Inside a driven tool holder a pinion shaft turns the tool spindle at right angles and at equal speed, with up to 30 Nm and 6,000 rpm in grease; this is the gear on the spindle, and the pinion will be given matching teeth. From the point where the two axes cross, measured along the spindle, a shim of 25 mm diameter backs the gear at 22 mm and a spacer of 24 mm diameter clamps it at 8 mm with 5.5 kN, and between them the spindle has a hexagon 19 mm across flats with its corners turned to 20.5 mm. The room around it is 45 mm across, but the gear has to be brought in on edge down a 44 mm bore; we make 300 holders a year.

Equal speed at 90 degrees asks for a mitre pair. Module 2 with 21 teeth gives a 42 mm pitch circle, about the largest that will enter. Full tips would reach nearly 45 mm, so I trim the outside to 43.6 mm to pass the 44 mm bore.

The tooth force at the mean pitch radius is 30 / 0.0175 = 1,700 N. A 30 degree spiral spreads it over more than one tooth and runs more quietly.

A 26 mm hub reaches from the teeth to the spacer, so the hexagon is 14 mm long. Its corners have a 2.5 mm radius, clear of the spindle's turned corners, and leave 2.4 mm of wall in the hub.

I turn the blank from 16MnCr5, mill the teeth on five axes, carburise, and lap gear and pinion as a pair. The flanks are slightly crowned, so that small errors of position don't load the tooth ends.

CAD program (CadQuery, mm):

```python
"""Bevel gear."""

from math import acos, asin, atan, cos, log, pi, radians, sin, tan
import cadquery as cq

PRESSURE_ANGLE, BACKLASH, CROWNING = 25, 0.06, 0.015
BEVEL_M = 2
BEVEL_TEETH = 21
SPIRAL = 30
BEVEL_HEX = 19
BEVEL_HEX_R = 2.5
TOE, HEEL, HUB_D, HUB_END = 14, 22, 26, 8
BEVEL_BLANK = [(32, TOE), (43.6, 19.1), (43.6, 20.2), (40, HEEL)]


def spun(*points):
    """Revolves an outline of (diameter, z) about the Z axis."""
    outline = cq.Workplane("XZ").polyline([(d / 2, z) for d, z in points]).close()
    return outline.revolve(360, (0, 0), (0, 1))


def hex_hole(flats, radius, depth):
    return cq.Workplane("XY").polygon(6, flats / cos(radians(30))).extrude(depth).edges("|Z").fillet(radius)


def bevel_gaps(hand, first=0):
    pitch = radians(45)
    cone = BEVEL_M * BEVEL_TEETH / 2 / sin(pitch)
    base, root = asin(sin(pitch) * cos(radians(PRESSURE_ANGLE))), pitch - atan(1.25 * BEVEL_M / cone)
    half_face = (cone - TOE / cos(pitch)) / 2

    def involute(polar):
        return acos(cos(polar) / cos(base)) / sin(base) - acos(tan(base) / tan(polar))

    def point(z, polar, side):
        reach, r = z / cos(polar), z * tan(polar)
        relief = CROWNING * ((cone - reach) / half_face - 1) ** 2 / r
        half = (pi + BACKLASH / BEVEL_M) / 2 / BEVEL_TEETH + involute(polar) - involute(pitch) + relief
        turn = side * half + hand * tan(radians(SPIRAL)) / sin(pitch) * log(reach / cone)
        return r * cos(turn), r * sin(turn)

    sections = []
    for z in range(TOE - 1, HEEL + 2, 2):
        right, left = [
            [point(z, pitch + radians(a), side) for a in (-4, -3, -1.5, 0, 2, 4.5)] for side in (-1, 1)
        ]
        section = (
            cq.Workplane("XY", origin=(0, 0, z))
            .spline(right)
            .lineTo(*left[-1])
            .spline(left[::-1])
            .threePointArc(point(z, root, 0), right[0])
            .wire()
        )
        sections.append(section.val())
    gap = cq.Solid.makeLoft(sections)
    return cq.Workplane("XY").polarArray(0, first, 360, BEVEL_TEETH).eachpoint(lambda loc: gap.moved(loc))


gear = (
    spun((0, TOE), *BEVEL_BLANK, (0, HEEL))
    .cut(bevel_gaps(1, 90))
    .union(spun((0, HUB_END), (HUB_D, HUB_END), (HUB_D, HEEL), (0, HEEL)))
    .cut(hex_hole(BEVEL_HEX, BEVEL_HEX_R, HEEL))
)

result = gear
```
